Turned by a knob, this screw pushes a laser head round its pivot, 96 mm away, to aim the beam sideways. Positions are along its axis from the outer face of the block that holds it, at mid travel, outward positive.
- Run in a phosphor bronze bush threaded M4 x 0.25 from -7 to +6 mm, and keep the whole bush engaged over 1.9 mm of travel each way.
- Carry a 2.5 mm steel ball whose tip meets a hardened pad at -14.3 mm.
- Take a knob with a 3.5 mm bore from 8.4 to 17.4 mm. The knob seats at 8.4 mm and is held by an M3 set screw at 11.9 mm.
- Bear 33 N along the axis: 24 N from a return spring and 9 N from a tug on a lead.
- Work greased, at 15 to 30 °C, with occasional splashes.
- We need 200 a year.

Everything here is round about one axis except a small flat, so the screw is turned from bar and the flat milled afterwards. I chose 17-4PH stainless because the thread is only about 0.15 mm high and wants a strong steel. It also stands splashes and runs well against bronze.

The thread reaches from 8.4 mm outside the block to 13.3 mm inside. At full inward travel its outer end is still 0.5 mm beyond the bush, so all 13 mm stay engaged. The load matters little: 33 N on a root of 10.7 mm² is 3 N/mm².

The ball is bonded in a pocket 2.55 mm wide and 1.5 mm deep. That takes it in past its middle and leaves 1 mm standing out to touch the pad.

Outside the thread, a 3.45 mm shank 8 mm long slips into the knob, and the step up to 4 mm is the knob's seat. The flat is 4 mm long, so the set screw's burr stays below the round and the knob still comes off.

CAD program (OpenSCAD, mm):

```openscad
// Yaw screw.

$fn = 96;

BREAK = 0.3;
GLUE = 0.05;  // play of a bonded round seat
TONGUE_W = 11;
PAD_T = 1.2;
BLOCK_W = 42;
FINE_D = 4;
TRAVEL = 1.9;
COLLAR_T = 1.5;
KNOB_SKIRT_L = 5;
KNOB_SET_Z = 8.5;
KNOB_AT = COLLAR_T + TRAVEL;
SHANK_D = 3.45;
SHANK_L = 8;
FLAT_R = 1.45;
FLAT_L = 4;
SHOULDER = KNOB_AT + KNOB_SKIRT_L;
TIP_BALL = 2.5;
TIP_OUT = 1;
YAW_REACH = (BLOCK_W - TONGUE_W) / 2 - PAD_T;

// A flat-bottomed hole down from the current place.
module bore(d, depth) {
    translate([0, 0, -depth])
        cylinder(d = d, h = depth);
}

// Threaded length and shank, with both ends chamfered.
module body(reach) {
    tip = TIP_OUT - reach;
    top = SHOULDER + SHANK_L;
    rotate_extrude()
        polygon([
            [0, tip],
            [FINE_D / 2 - BREAK, tip],
            [FINE_D / 2, tip + BREAK],
            [FINE_D / 2, SHOULDER],
            [SHANK_D / 2, SHOULDER],
            [SHANK_D / 2, top - BREAK],
            [SHANK_D / 2 - BREAK, top],
            [0, top]
        ]);
}

module screw(reach) {
    difference() {
        body(reach);
        translate([0, 0, TIP_BALL - reach])
            bore(TIP_BALL + GLUE, TIP_BALL);
        translate([FLAT_R, -FINE_D / 2, KNOB_AT + KNOB_SET_Z - FLAT_L / 2])  // flat for the knob's set screw
            cube([1, FINE_D, FLAT_L]);
    }
}

screw(YAW_REACH);
```
